- A flat cover on one handle of a pair of snips. It hides the joint of the two handles, keeps a screw from turning and stops an opened latch.
- Datum: the handles' pivot screw, a 5 mm pin; x toward the tips.
- Second screw at (-29, -12): a 6.3 mm collar with two flats 5.2 mm apart, facing along x. The latch turns on the same collar and must not carry it round.
- The pivot screw's head leaves 1.2 mm above the handle.
- Joint to cover: handle noses of 8 mm radius.
- Catch screw, which the latch hooks: a 6.3 mm collar on the other handle, at (-29, 12) when latched. It passes beside this part, and a full squeeze brings it to (-29.6, 10.4).
- The latch, 1.2 mm thick, runs 0.7 mm above this part. Shut, its straight rear edge is 6.3 mm behind the second screw. It swings rearward and should stop after about 65°, against a thumb's push.
- Outdoors; 300,000 a year.

All three jobs can be done by one stamping: 1 mm C45 strip, pierced, bent and blanked in a progressive die, then hardened and painted. At 1 mm it leaves 0.2 mm of play under the pivot screw's head.

One hole is round, 5.2 mm. The other copies the collar with 0.1 mm of play, as a 6.4 mm circle cut by flats 5.3 mm apart. Held at two points 31.4 mm apart, the plate cannot turn, and so neither can the screw.

The outline joins a 7.7 mm radius at the nose to 8.3 mm round the second screw, which keeps the holes well inside the rim. The side toward the catch screw is slanted, and clears its collar by about 1 mm at full squeeze.

The stop is a lug bent up from the rim behind the second screw. It is 4 mm wide, and at 3.8 mm high it covers the latch's full thickness. The latch's rear edge meets its corner after about 67 degrees. The inside bend radius is 1.5 mm.

The model, in CadQuery:

```python
"""Link plate.

The origin is on the axis of the blades' bolt, 23 mm from the pivot screw toward the tips; the underside is at z = 0.
"""

import math

import cadquery as cq

NOSE_X, TAIL_X, TAIL_Y, PIVOT_HOLE = -23, -52, 12, 5.2
NOSE = (NOSE_X, 0)
RIGHT = (TAIL_X, -TAIL_Y)
PLATE_T = 1
BEND_RATIO = 1.5
PLATE_NOSE_R, PLATE_EYE_R = 7.7, 8.3
PLATE_SIDE = [(-26.5, 10.6, 22), (-47.8, 10, 12), (-58, -2.5, 8)]
LUG_W, LUG_H, LUG_ANGLE = 4, 3.8, 208  # wide enough to bend and to stop a thumb
COLLAR_D, COLLAR_FLATS, COLLAR_PLAY = 6.3, 5.2, 0.1  # the latch screw's flats sit in the link plate, so that it cannot turn and drag the latch


def on_arc(center, radius, angle):
    """The point of a circle at an angle in degrees."""
    a = math.radians(angle)
    return (center[0] + radius * math.cos(a), center[1] + radius * math.sin(a))


def upstand(t, width, height):
    """A tab bent up from sheet of thickness t; it leaves its root along x."""
    r = BEND_RATIO * t
    return (
        cq.Workplane("XZ")
        .moveTo(-t, 0)
        .lineTo(0, 0)
        .tangentArcPoint((r + t, r + t), relative=False)
        .lineTo(r + t, height)
        .lineTo(r, height)
        .lineTo(r, r + t)
        .tangentArcPoint((0, t), relative=False)
        .lineTo(-t, t)
        .close()
        .extrude(width / 2, both=True)
    )


def plate_blank():
    """The flat plate, with its side corners rounded."""
    blank = (
        cq.Workplane("XY")
        .moveTo(*on_arc(NOSE, PLATE_NOSE_R, -66))
        .threePointArc(on_arc(NOSE, PLATE_NOSE_R, -3), on_arc(NOSE, PLATE_NOSE_R, 60))
    )
    for x, y, _ in PLATE_SIDE:
        blank = blank.lineTo(x, y)
    blank = (
        blank.lineTo(*on_arc(RIGHT, PLATE_EYE_R, 165))
        .threePointArc(on_arc(RIGHT, PLATE_EYE_R, 229.5), on_arc(RIGHT, PLATE_EYE_R, 294))
        .close()
        .extrude(PLATE_T)
    )
    for x, y, r in PLATE_SIDE:
        corner = cq.selectors.NearestToPointSelector((x, y, PLATE_T / 2))
        blank = blank.edges("|Z").edges(corner).fillet(r)
    return blank


def keyed(height, grow=0):
    """A length of the latch screw's collar."""
    flats = cq.Workplane("XY").rect(COLLAR_FLATS + grow, 2 * COLLAR_D).extrude(height)
    return cq.Workplane("XY").circle((COLLAR_D + grow) / 2).extrude(height).intersect(flats)


# stops the opened latch
lug = (
    upstand(PLATE_T, LUG_W, LUG_H)
    .translate((PLATE_EYE_R + 0.1, 0, 0))
    .rotate((0, 0, 0), (0, 0, 1), LUG_ANGLE)
    .translate((*RIGHT, 0))
)

pivot = cq.Workplane("XY").moveTo(*NOSE).circle(PIVOT_HOLE / 2).extrude(PLATE_T)

result = (
    plate_blank()
    .union(lug)
    .cut(pivot)
    .cut(keyed(PLATE_T, COLLAR_PLAY).translate((*RIGHT, 0)))
)
```
